- Four of these hold a battery rack above the drive motors of a tracked carrier.
- Datum: the deck top. The rack's underside is 220 mm above it.
- Below, each post stands on a 50 mm wide rail, flush with its outer face. Above, it meets a bar 50 mm wide.
- On the two rear posts, a diagonal brace meets the rear face and covers it from 2 to 38 mm above the deck.
- The battery weighs 150 kg. Its middle lies behind the rear posts, which carry 860 N each.
- A skid or a knock can push the rack sideways with the battery's full weight, 1,470 N over the four.
- Welded at both ends, then coated, for outdoor use.
- 400 a year; one part for all four places.

Upright load is no issue here: 860 N on 294 mm² is 3 MPa. The sideways push matters more. It too acts behind the rear posts, so each of them can take 860 N of it at 220 mm, which is 189 N m and gives 55 MPa at the foot.

So S235 is enough, as hollow section 40 × 40 × 2 mm, sawn square to 220 mm. The 40 mm width stays inside the 50 mm rail and leaves 10 mm beside it, of which 4 mm are flat and enough for the inner weld. The outer wall stands over the rail's 6 mm corner radius, so the weld there has a gap of 1.5 mm at its root to fill.

Welding closes both ends, so each post has a 4 mm vent. I put it 60 mm above the deck in the rear face. That is 22 mm above the brace's foot, so the same post fits front and rear. Water that got in couldn't drain from the 60 mm below the vent, so I have the vent plugged with neutral-cure silicone sealant after coating, once the post is cool and dry inside. The sealant is pressed in until it spreads behind the 2 mm wall, which keeps the plug in place.

The model, in CadQuery:

```python
"""Rack post, drawn lying along x: +x is up, the deck top is at x = 285, and the rear face is at -z."""

import cadquery as cq

FRAME_TUBE = (70, 50, 2.5)
RACK_TUBE = (50, 25, 2)
POST_TUBE = (40, 40, 2)
VENT_D = 4  # plugged with sealant after coating
BEAM_TOP = 235
DECK_TOP = BEAM_TOP + FRAME_TUBE[1]
RACK_TOP = 530
RACK_UNDER = RACK_TOP - RACK_TUBE[1]
VENTS = {"rack post": DECK_TOP + 60}  # along each tube


def corner_r(section):
    return 2 * section[2]


def rounded_bar(w, h, r, start, end):
    return (
        cq.Workplane("YZ", origin=(start, 0, 0))
        .rect(w, h)
        .extrude(end - start)
        .edges("|X")
        .fillet(r)
    )


section = POST_TUBE
w, h, wall = section
start = DECK_TOP
end = RACK_UNDER
vent = VENTS["rack post"]

outside = rounded_bar(w, h, corner_r(section), start, end)
bore = rounded_bar(w - 2 * wall, h - 2 * wall, corner_r(section) - wall, start, end)
vent_hole = cq.Workplane("XY", origin=(vent, 0, 0)).circle(VENT_D / 2).extrude(-h)

result = outside.cut(bore).cut(vent_hole)
```
